At each end of a lift's stroke, the carriage must land on two rubber-like buffers of 20 mm diameter. This part gives them something to strike. It lies on the flat back of the 20 mm carriage plate, level with the plate's upper or lower edge. From the middle of that edge, the buffers' axes are 41 mm to each side and 6 mm behind the plate's back. A turning ball screw passes the middle, its surface 14.5 mm behind the plate, and guide blocks leave 102 mm of clear width. The drive can push with 3,500 N, and the load adds about 640 N at the bottom. M6 screws can come through the plate from the front, where their heads are sunk 7 mm. Yearly need: 200.

In the worst case each buffer pushes with about 2,100 N. A plain bar across both is enough, sawn from flat 6061-T6, which adds little to the moving weight and needs no milling.

The ball screw sets the thickness. At 12 mm the bar clears it by 2.5 mm, and its middle lies on the buffers' axes. The length of 100 mm leaves 1 mm to the guide blocks at each end and covers nearly the full width of both buffers.

Two M6 threads sit 20 mm either side of the middle, so each end overhangs 21 mm to the buffer's axis. With a height of 20 mm, the stress at the threaded hole is 2,100 x 21 / 778 = 57 MPa, far below the alloy's yield. The threads run right through, and an M6 x 25 screw ends flush: 13 mm in the plate and 12 in the bar.

CAD program (CadQuery, mm):

```python
"""Stop bar. The plate's back is x = 0, and the bar lies behind it toward +x; z = 0 is the bar's mid-height, 10 mm in from the plate's edge."""

import cadquery as cq

STOP_BAR, STOP_BAR_Y = (12, 100, 20), (-20, 20)

t, length, h = STOP_BAR
result = (
    cq.Workplane("YZ")
    .rect(length, h)
    .extrude(t)
    .faces(">X")
    .workplane(origin=(t, 0, 0))
    .pushPoints([(y, 0) for y in STOP_BAR_Y])
    .hole(6)
)
```
